A shaker's flask platform slides out over the open door. Design the piece under its front edge that carries this end and gives the hand a hold.

Datum: middle of the platform's underside. Its front edge is 230 mm ahead and 760 mm wide.

- **Platform threads:** M5, 219 mm ahead, at ±100 and ±330.
- **Door's sliding strips:** 15 mm wide at ±255, tops 56.3 mm down.
- **Two latches:** cut-outs 85 × 26 mm, from ±282 outward, centred 32 mm down. Each pulls backward with 200 N.
- **Four locating pins on M5 studs:** ±188 and ±238, 32 mm down. Their shoulders, 29 mm behind your part, belong 210 mm ahead.
- **Room:** the tray behind ends 208 mm ahead; chamber floor 63 mm down. The shut door leaves 248 mm ahead at the strips, 331 between them.

The loaded platform weighs 177 N; people may lean on it with 200 N. Ethanol, 60 °C. 400 a year.

One bent sheet can hang from the platform, ride on the strips and hold latches and pins. I use 3 mm aluminium 5052-H32, laser-cut, bent and powder-coated.

A top flange goes under the platform to the four screws and stops 1.5 mm short of the tray. The front wall's rear face lies 239 mm ahead, which puts the pin shoulders at 210. The wall is 56 mm deep, so its lower edge passes 0.3 mm above the strips and settles on them as the platform comes out. If one strip took the platform's whole weight and a leaning person, the edge would press with 377 / (15 × 3) = 8 MPa.

Each latch bends the wall with 200 × 32 = 6,400 N·mm. Even if only 100 mm of width carried that, the stress would be 6,400 / (100 × 3² / 6) = 43 MPa, well below yield.

Between the inner pins the wall is cut away, and a lip 304 mm wide bends forward there. Fingers have 37 mm between lip and floor to reach behind the wall, and they pull on a folded edge instead of a cut one.

CAD program (build123d, mm):

```python
"""Apron."""

from itertools import pairwise
from build123d import *

FRONT = (1, 0, 0)
REAR = (-1, 0, 0)
RIGHT = (0, 1, 0)
UP = (0, 0, 1)
SIDES = (-1, 1)
CUT = Mode.SUBTRACT
CLEAR = {2.9: 3.2, 3: 3.4, 3.5: 4, 4: 4.5, 4.2: 4.5, 4.8: 5.5, 5: 5.5, 6: 6.6, 8: 9, 12: 13.5}  # hole for each screw
PLATFORM = (460, 760, 8)
TRAY_FRONT = 208
TONGUE_Y = (159, 267)
LOCATOR_Y = [s * y for s in SIDES for y in (TONGUE_Y[0] + 29, TONGUE_Y[1] - 29)]
TRIM_SHEET, APRON_X, APRON_H, NOTCH_Y, LIP_Z, LIP_L = 3, 242, 56, 155, -23, 18
APRON_SCREWS = [(219, y, -TRIM_SHEET) for y in (-330, -100, 100, 330)]
LATCH_Y = 282
LATCH_Z = -32
LATCH_CUT = (85, 26)


def on(point, way=UP, along=None):
    """A place whose z points along way."""
    return Plane(point, along or (RIGHT if way in (FRONT, REAR) else FRONT), way).location


def slab(x, y, z, mode=Mode.ADD):
    """A box between two values on each axis."""
    with Locations(tuple(sum(span) / 2 for span in (x, y, z))):
        Box(*(abs(b - a) for a, b in (x, y, z)), mode=mode)


def about(middle, size):
    return middle - size / 2, middle + size / 2


def holes(points, way, d, reach=8):
    with Locations(*[on(p, way) for p in points]):
        Cylinder(d / 2, 2 * reach, mode=CUT)


def window(place, size, r=0, reach=8):
    """Cuts an opening with round corners."""
    with BuildPart(mode=Mode.PRIVATE) as tool:
        Box(*size, 2 * reach)
        if r:
            fillet(tool.edges().filter_by(Axis.Z), r)
    add(place * tool.part, mode=CUT)


def folded(plane, span, corners, t, r=None):
    """Bent sheet that lies to the left of the line through corners, and runs square to their plane over span."""
    r, points = r or t, [Vector(*c) for c in corners]
    lefts = [(b - a).normalized().rotate(Axis.Z, 90) for a, b in pairwise(points)]
    other = [p + (a + b) * t / (1 + a.dot(b)) for p, a, b in zip(points, lefts[:1] + lefts, lefts + lefts[-1:])]
    outer = [a.cross(b).Z > 0 for a, b in pairwise(lefts)]
    way = Vector([abs(v) for v in plane.z_dir])
    with BuildPart() as sheet:
        with BuildSketch(Plane(way * min(span), plane.x_dir, plane.z_dir)):
            with BuildLine():
                FilletPolyline(*points, radius=[r + t * k for k in outer])
                FilletPolyline(*other, radius=[r + t * (not k) for k in outer])
                Line(points[0], other[0])
                Line(points[-1], other[-1])
            make_face()
        extrude(amount=abs(span[1] - span[0]), dir=way)
    return sheet.part


t = TRIM_SHEET
with BuildPart() as apron:
    add(folded(Plane.XZ, about(0, PLATFORM[1]), [(APRON_X, -APRON_H), (APRON_X, 0), (TRAY_FRONT + 1.5, 0)], t))
    slab(about(APRON_X, 4 * t), about(0, 2 * NOTCH_Y), (-APRON_H, LIP_Z + 2 * t), CUT)
    fillet(apron.edges().filter_by(Axis.X).group_by(Axis.Z)[0], 6)
    add(folded(Plane.XZ, about(0, 2 * (NOTCH_Y - t)), [(APRON_X + LIP_L, LIP_Z), (APRON_X, LIP_Z), (APRON_X, -3 * t)], t))  # pull lip
    for s in SIDES:
        window(on((APRON_X, s * (LATCH_Y + LATCH_CUT[0] / 2), LATCH_Z), FRONT), LATCH_CUT, 0.5)
    holes([(APRON_X, y, LATCH_Z) for y in LOCATOR_Y], FRONT, 5)
    holes(APRON_SCREWS, UP, CLEAR[5], t)

result = apron.part
```
